A folding toy robot needs 200,000 of these legs a year, supplied flat and shaped by a child. The datum is where the hip's level lift axis crosses its upright swing axis. A strip of hinge cloth, 6 mm high, starts 2.4 mm below the datum and runs 6 mm aft from the swing axis; the leg must offer it an upright face. The leg is driven by an upright 0.6 mm tab whose outer face is 7.1 mm inboard. The tab has a window 3.3 mm wide, centred 3.7 mm forward, and a flap that reaches outward under the leg at 11.1 mm below the datum. The flap's 3 mm hole is 3.9 mm inboard and 3.7 mm forward. With the leg level, its foot belongs about 27 mm outboard and 23 mm down; under load it stands tilted by up to 12 degrees, outer end up. For a moment it may carry the whole robot, 0.76 N. Push rivets for 3 mm holes are available.

A flat part that a child folds points to die-cut sheet, and 0.6 mm PET is stiff yet takes a crease. The leg is a level plate that runs out into a blade, bent down 36 degrees at the knee to bring the foot to 27 mm out and 23 mm down.

The cloth needs a firm upright face, so two walls fold up from the plate into a corner. The second wall stands on the swing axis. An ear at its foot folds onto the plate, and one rivet there locks the corner into a stiff cup. A gusset through the ear's fold closes the ring of sheet round the rivet hole.

Inboard, a 3 mm tongue passes through the tab's window and a rivet clamps the flap, so the tab cannot turn.

The weakest place is just outside the ear, where one layer is 6.9 mm wide. There 0.76 N at 23.5 mm, with the leg tilted, gives about 43 MPa, below the yield of PET.

CAD program (FreeCAD, mm):

```python
"""Left corner leg.

The origin is on the swing axis at the underside of the plate, 11.1 mm below the brief's datum. X is outward, y aft and z up.
"""

import math
import FreeCAD as App
import Part
from FreeCAD import Vector

SKIN, FABRIC = 0.3, 0.1  # the laminate: a woven polyester core, hot-bonded between two PET skins
SHEET = 2 * SKIN  # what is folded for good has both skins as one sheet, and a cover over the cloth
NEUTRAL = 0.5  # where the neutral fibre of a fold lies, in thicknesses
HINGE_GAP = 0.45  # from a hinge line to the skins
RIVET_HOLE = 3.0
OUTER_DROP = 10.5
SWING_TOP = 2.4
TAB_WIDTH, TONGUE = 6.5, 3.0
TAB_MIDDLE = -HINGE_GAP - TAB_WIDTH / 2
INNER_RIVET, OUTER_RIVET = (-3.9, TAB_MIDDLE), (3.0, 0.5)  # on the leg: outward, aft
CUP_BACK, EAR_TIP, KNEE, KNEE_RADIUS = 6.3, 9.4, 9.0, 5.0
length, knee = 31.0, 36  # flat length, and the bend at the knee that brings all feet level at mid stroke


def outline(corners):
    """A flat face through corners (x, y) or (x, y, corner radius)."""
    points = [Vector(c[0], c[1], 0) for c in corners]
    runs, edges = [], []
    for k, (corner, p) in enumerate(zip(corners, points)):
        if len(corner) < 3:
            runs.append((p,))
            continue
        r = corner[2]
        back = (points[k - 1] - p).normalize()
        on = (points[(k + 1) % len(points)] - p).normalize()
        half = back.getAngle(on) / 2
        lead = r / math.tan(half)
        middle = (back + on).normalize() * (r / math.sin(half) - r)
        runs.append((p + back * lead, p + middle, p + on * lead))
    for run, following in zip(runs, runs[1:] + runs[:1]):
        if len(run) > 1:
            edges.append(Part.Arc(*run).toShape())
        if (run[-1] - following[0]).Length > 1e-6:
            edges.append(Part.makeLine(run[-1], following[0]))
    return Part.Face(Part.Wire(edges))


def shift(x, y, z):
    return App.Placement(Vector(x, y, z), App.Rotation())


def allowance(angle, thickness, radius):
    return math.radians(abs(angle)) * (radius + NEUTRAL * thickness)


class Fold:
    """A crease from start to end. What lies left of it rises by angle, or sinks if that is negative, round an inside radius."""

    def __init__(self, start, end, angle, radius=SHEET):
        self.angle = angle
        self.width = allowance(angle, SHEET, radius)
        self.pivot = radius + SHEET if angle > 0 else -radius
        dx, dy = end[0] - start[0], end[1] - start[1]
        self.length = math.hypot(dx, dy)
        # X along the edge where the fold begins, Y across it
        heading = App.Rotation(Vector(0, 0, 1), math.degrees(math.atan2(dy, dx)))
        self.frame = App.Placement(Vector(start[0], start[1], 0), heading) * shift(0, -self.width / 2, 0)

    def zone(self):
        return Part.makePlane(self.length, self.width).transformed(self.frame.toMatrix())

    def turn(self):
        """Where the flat goes that lies beyond the fold."""
        roll = App.Placement(Vector(0, 0, self.pivot), App.Rotation(Vector(1, 0, 0), self.angle))
        return self.frame * roll * shift(0, -self.width, -self.pivot) * self.frame.inverse()


def bend(sheet, fold):
    """The strip of the sheet that lies in a fold, taken round it."""
    shares, spans = [k / 6 for k in range(7)], []
    for share in shares:
        y = fold.width * share
        line = Part.makeLine(fold.frame.multVec(Vector(0, y, 0)), fold.frame.multVec(Vector(fold.length, y, 0)))
        xs = [fold.frame.inverse().multVec(v.Point).x for v in line.common(sheet).Vertexes]
        spans.append((min(xs), max(xs)))
    centre, axis = Vector(0, 0, fold.pivot), Vector(1, 0, 0)

    def section(x0, x1, share):
        corners = [Vector(x0, 0, 0), Vector(x1, 0, 0), Vector(x1, 0, SHEET), Vector(x0, 0, SHEET), Vector(x0, 0, 0)]
        wire = Part.makePolygon(corners)
        wire.rotate(centre, axis, fold.angle * share)
        return wire

    x0, x1 = spans[0]
    near_square = all(abs(span[0] - x0) < 1e-3 for span in spans)
    far_square = all(abs(span[1] - x1) < 1e-3 for span in spans)
    if near_square and far_square:
        bent = Part.Face(section(x0, x1, 0)).revolve(centre, axis, fold.angle)
    else:
        # An end that is square to the fold is lofted too long and trimmed flat
        extra = 1 if far_square else 0
        wires = [section(a, b + extra, share) for (a, b), share in zip(spans, shares)]
        bent = Part.makeLoft(wires, True, False, False, 8)
        if far_square:
            bent = bent.cut(Part.makeBox(5, 40, 40, Vector(x1, -20, -20)))
    return bent.transformed(fold.frame.toMatrix())


QUARTER = allowance(90, SHEET, SHEET)

# Plate and blade. Two walls fold up into a corner that carries the swing hinge, and a rivet holds its ear on the plate.
wall_start = FABRIC / 2 - SHEET
wall_end, floor = wall_start + QUARTER, CUP_BACK + QUARTER
edge, top, ear_start = wall_end + CUP_BACK - HINGE_GAP, floor + OUTER_DROP - SWING_TOP - SHEET, floor + SHEET + 0.02
ear_end = ear_start - QUARTER
ear_hole = (wall_end + CUP_BACK - OUTER_RIVET[1], ear_end - (OUTER_RIVET[0] - FABRIC / 2 - 2 * SHEET))
tongue = [
    (-6.7, TAB_MIDDLE + TONGUE / 2),
    (-9.4, TAB_MIDDLE + TONGUE / 2, 1),
    (-9.4, TAB_MIDDLE - TONGUE / 2, 1),
    (-6.7, TAB_MIDDLE - TONGUE / 2),
]
blade = [
    (-6.7, -6.8, 0.5), (-1, -6.5, 4), (4, -4.5, 2), (8, -5.5), (length, -3.3, 1.8), (length, 2.2, 1.8),
    (16.5, 1.5, 20), (11.5, 2.5), (10, 2.0), (5.6, 2.0, 1), (1.0, 6.0), (-0.9, 6.0),
]
# A gusset runs through the ear's fold up to the wall, and closes the ring round its hole
ear = [
    (-0.9, ear_start + 0.3), (wall_end + 0.6, ear_start + 0.3), (wall_end + 0.6, ear_end - 0.4), (5.8, 2.6, 1),
    (EAR_TIP, 2.6, 1.5), (EAR_TIP, ear_end - 0.1, 1), (edge, ear_start + 0.1),
]
walls = [(edge, top), (-1.2, top), (-6.2, floor + 0.5), (-6.2, 5.2), (-4, 4.4, 2), (-4, 1.0, 2), (-6.7, 0.2, 0.5)]

back_fold = Fold((-7, CUP_BACK + QUARTER / 2), (-0.6, CUP_BACK + QUARTER / 2), 90)
corner_fold = Fold((wall_start + QUARTER / 2, top + 1), (wall_start + QUARTER / 2, ear_start + 0.1), 90)
ear_fold = Fold((EAR_TIP + 0.5, ear_start - QUARTER / 2), (wall_end + 0.3, ear_start - QUARTER / 2), -90)
knee_fold = Fold((KNEE + 1.2, 2.55), (KNEE + 1.2, -7), -knee, KNEE_RADIUS)

# What the die cuts
flat = outline(tongue + blade + ear + walls)
for x, y in (INNER_RIVET, OUTER_RIVET, ear_hole):
    flat = flat.cut(Part.Face(Part.Wire(Part.makeCircle(RIVET_HOLE / 2, Vector(x, y, 0)))))

panels = flat
for fold in (back_fold, corner_fold, ear_fold, knee_fold):
    panels = panels.cut(fold.zone())


def panel(x, y):
    """The flat panel at a point of the blank, as a solid."""
    point = Part.Vertex(x, y, 0)
    face = min(panels.Faces, key=lambda f: f.distToShape(point)[0])
    return face.extrude(Vector(0, 0, SHEET))


# Folded panel by panel from the plate
plate_place = App.Placement()
back_place = back_fold.turn()
side_place = back_place * corner_fold.turn()
ear_place = side_place * ear_fold.turn()
blade_place = knee_fold.turn()

pieces = [
    (panel(0, -2), plate_place),
    (bend(flat, back_fold), plate_place),
    (panel(-3, 10), back_place),
    (bend(flat, corner_fold), back_place),
    (panel(4, 12), side_place),
    (bend(flat, ear_fold), side_place),
    (panel(8.8, 4), ear_place),
    (bend(flat, knee_fold), plate_place),
    (panel(20, 0), blade_place),
]
solids = [shape.transformed(place.toMatrix()) for shape, place in pieces]

result = solids[0].multiFuse(solids[1:], 0.001).removeSplitter()
Part.show(result)
```
